Between a robot's forearm-roll reducer and its wrist fork sits a rotating link, 280 mm from face to face; 200 are made a year. At the root the reducer's output is 142 mm across, with a 92 mm pilot 4 mm high and twelve M5 screws coming through it on a 132 mm circle. A 10 mm thick seal plate must sit in the same 92 mm bore. The root turns inside a 146 mm recess, whose 170 mm barrel ends 13 mm beyond the reducer's face. At the far end the fork is 105 mm across, with a 54 mm spigot, eight M6 threads on a 72 mm circle and a 5 mm pin at 37 mm radius. To set the roll to zero, a gauge with two pins enters a 4 mm hole in the barrel, 8 mm short of its end, and one in the link, 17 mm further on and, seen from the fork, a quarter turn clockwise from the fork's pin. A 34 mm sleeve reaches 20 mm into the root, and a cable loom runs through the middle. Tilting moment reaches 580 N·m, torque 190 N·m. The outside gets wiped and knocked, so no screw heads there.

It must be light, hollow and stiff, with true faces at both ends. I cast it in A356 aluminium round one core and turn it from both ends; a bar of this size would mostly become chips.

The root is a 142 mm spigot, 15 mm long, that turns in the recess with 2 mm of room all round. Behind it a 176 mm collar overlaps the barrel and leaves a 2 mm gap. The 92 mm bore is 15 mm deep: 4 mm for the reducer's pilot and 10 mm for the seal plate.

From the collar the tube flares down to about 105 mm, with 7.5 to 9 mm of wall beyond the flare. Even the full 580 N·m at the slim end gives only 580,000 / 52,000 = 11 MPa. There a 14 mm thick lip turns inward, so the M6 screws go in from inside and the outside stays smooth.

CAD program (CadQuery, mm):

```python
"""Forearm tube."""

import math
import cadquery as cq

STOCK = 3  # machining stock on castings
ZERO_HOLE = (4, 5.5)  # one on either side of a joint: a gauge with two pins enters both when the axis stands at zero
PITCH = {3: 0.5, 4: 0.7, 5: 0.8, 6: 1, 8: 1.25, 10: 1.5, 12: 1.75, 16: 2}
CLEAR = {3: 3.4, 4: 4.5, 5: 5.5, 6: 6.6, 8: 9, 10: 11, 12: 13.5, 16: 18}


def polar(r, angle):
    return r * math.cos(math.radians(angle)), r * math.sin(math.radians(angle))


def ring(pcd, count, start=0):
    return [polar(pcd / 2, start + 360 * k / count) for k in range(count)]


BARREL_END = 241
J4_ZERO = (8, 9)
J4_FACE = 228
J4_OD = 142
J4_OUT_PILOT = 92
J4_OUT_SCREWS = ring(132, 12, 15)
SEAL_PLATE_SEAT = 15
TUBE_L, TUBE_R, COLLAR_R, COLLAR_Z, TUBE_WALL = 280, 52.5, 88, 15, 7.5
TUBE_FLARE = [(COLLAR_R, 18, 0), (87.7, 28, 5), (57, 58, 70), (54.6, 160, 0)]  # r, z, corner radius
TUBE_SEAM = (3, 0.8)  # where the flare ends: width, depth
TUBE_LIP, TUBE_PILOT, TUBE_SCREWS, TUBE_DOWEL = 14, 54, ring(72, 8, 22.5), (0, 37)
LEAD = 0.5


def turned(*profile):
    """A turned piece, through corners (r, z) or (r, z, radius)."""
    corners = [p[:2] for p in profile]
    section = cq.Sketch().polygon(corners + corners[:1])
    for r, z, radius in (p for p in profile if len(p) > 2 and p[2]):
        section = section.reset().vertices(cq.selectors.NearestToPointSelector((r, z, 0))).fillet(radius)
    return cq.Workplane("XZ").placeSketch(section.reset()).revolve(360, (0, 0, 0), (0, 1, 0))


def point(d, angle=118):
    """Height of a drill's point: 118 degrees on the drill press."""
    return d / 2 / math.tan(math.radians(angle / 2))


def tap_drill(m):
    return round(m - PITCH[m] + 0.01, 1)


def tube_skin():
    (r, z, _), (width, depth) = TUBE_FLARE[-1], TUBE_SEAM
    return turned(
        (0, 0), (J4_OD / 2 - LEAD, 0), (J4_OD / 2, LEAD), (J4_OD / 2, COLLAR_Z), (COLLAR_R - 0.2, COLLAR_Z),
        *TUBE_FLARE,
        (r - depth, z + width / 2), (r, z + width), (TUBE_R + 0.0525, TUBE_L), (0, TUBE_L),
    )


def tube_room():
    root, lip, bore = J4_OUT_PILOT / 2 - STOCK, TUBE_L - TUBE_LIP - STOCK, TUBE_PILOT / 2 - STOCK
    return turned(
        (0, -40), (root, -40), (root, 20, 4), (56, 30, 6), (56, 42, 10), (47.5, 66, 40),
        (TUBE_R - TUBE_WALL, lip, 3), (bore, lip), (bore, TUBE_L + 40), (0, TUBE_L + 40),
    )


root = cq.Workplane("XY")
end = cq.Workplane("XY", origin=(0, 0, TUBE_L))

# seats at both ends, and the far side of the lip
tube = (
    tube_skin()
    .cut(tube_room())
    .cut(root.circle(J4_OUT_PILOT / 2).extrude(SEAL_PLATE_SEAT))
    .cut(end.circle(TUBE_PILOT / 2).extrude(-(TUBE_LIP + STOCK + 1)))
    .cut(end.workplane(offset=-TUBE_LIP).circle(85 / 2).extrude(-(STOCK + 2)))
)
tube = tube.faces("<Z").edges(cq.selectors.RadiusNthSelector(0)).chamfer(LEAD)
tube = tube.faces(">Z").edges(cq.selectors.RadiusNthSelector(0)).chamfer(LEAD)

# M5 threads, 15 deep; the tap drill goes three pitches further
core, deep = tap_drill(5), 15 + 3 * PITCH[5]
thread = turned((0, 0), (5 / 2, 0), (5 / 2, 15), (core / 2, 15), (core / 2, deep), (0, deep + point(core))).val()
tube = tube.cut(root.pushPoints(J4_OUT_SCREWS).eachpoint(lambda loc: thread.moved(loc)))

# screws and dowel through the lip
tube = tube.cut(end.pushPoints(TUBE_SCREWS).circle(CLEAR[6] / 2).extrude(-(TUBE_LIP + 1)))
tube = tube.cut(end.pushPoints([TUBE_DOWEL]).circle(5 / 2).extrude(-(TUBE_LIP + 1)))

# zero hole in the collar
d, depth = ZERO_HOLE
tube = tube.cut(
    cq.Workplane("XZ", origin=(COLLAR_R, 0, BARREL_END + J4_ZERO[1] - J4_FACE))
    .polyline([(0, 0), (0, d / 2), (-depth, d / 2), (-depth - point(d), 0)])
    .close()
    .revolve(360, (0, 0, 0), (1, 0, 0))
)

result = tube
```
